The truck's 700 kg battery is rolled in sideways by one fitter and then bolted down with M12 bolts through 13.5 mm holes. Something has to stop it where the holes line up.

Datum is the bolt line at the closed end of the bay, on top of the steel battery floor. The battery's foot ends 18 mm beyond that line. The foot is 260 mm wide and 12 mm thick, and its underside travels 25 mm above the floor. The case above it is set back 40 mm. Once the battery is in, the end of the foot rests on a loose steel packing, 260 x 36 mm and 25 mm thick, which is laid on the floor beforehand. The same bolts pass through it, midway across its 36 mm, so it reaches right up to the stop. The floor runs on for 90 mm beyond the bolt line.

The battery arrives at 0.1 m/s or less; allow 10 kN for the bump. Once bolted, it puts no load on the stop. 200 a year.

All this part must do is offer a straight face at the right place, so it is a length of S235 flat bar, sawn, bevelled along one edge and welded to the floor. It has no holes and nothing to adjust.

The bar is 200 mm long, so it meets most of the 260 mm foot and squares the battery up as it arrives. It stands 45 mm high. The foot passes between 25 and 37 mm above the floor, which leaves 8 mm of bar over it, and the foot can't ride up.

The bump acts about 31 mm above the floor: 10 kN x 31 mm = 310 N·m. A 200 x 15 mm section takes that at 41 MPa.

The bar is welded along the front and the back. On a square lower front edge, a fillet would hold the packing off its bolt holes. A weld behind alone, with a 5 mm throat, would be bent open at 310 N·m / (200 x 5² / 6 mm³) = 372 MPa, which is too much for S235. So the lower front edge has a 6 mm x 45° bevel, which is welded full and ground flush with the face, with a fillet along the back as well. The two welds are about 12 mm apart, and the front one carries 26 kN at 22 MPa. The face is set 18 mm from the bolt line, in a jig, because the bolts have only 0.75 mm to spare on each side.

The part in OpenSCAD (millimetres):

```openscad
// Battery stop. The battery is rolled in against it, which lines up its bolts.
//
// Drawn where it sits in the truck: the bolt line is at y = -540, the top of the battery floor at z = 289.5, and the battery comes from +y.

$fn = 96;

WHEEL_D = 343;
AXLE_Z = WHEEL_D / 2;
TRACK_H = 190;
TRACK_TOP = AXLE_Z + TRACK_H / 2;
TOP_T = 8;
OUTRIGGER_TOP = TRACK_TOP + TOP_T;
BATTERY_FLOOR_T = 15;
BATTERY_Z = OUTRIGGER_TOP + BATTERY_FLOOR_T;
BATTERY_X = 1113;
BATTERY_BOLTS = [100, 540];
BATTERY_END = BATTERY_BOLTS[1] + 18;
WELD_BEVEL = 6;  // filled by the front weld, which is ground flush so that the packing lies against the face

function about(middle, size) = [middle - size / 2, middle + size / 2];

xs = about(BATTERY_X, 200);
ys = [-BATTERY_END - 15, -BATTERY_END];
zs = [BATTERY_Z, BATTERY_Z + 45];

translate([xs[0], 0, 0])
    rotate([90, 0, 90])
        linear_extrude(height = xs[1] - xs[0])
            polygon([
                [ys[0], zs[0]],
                [ys[1] - WELD_BEVEL, zs[0]],
                [ys[1], zs[0] + WELD_BEVEL],
                [ys[1], zs[1]],
                [ys[0], zs[1]]
            ]);
```
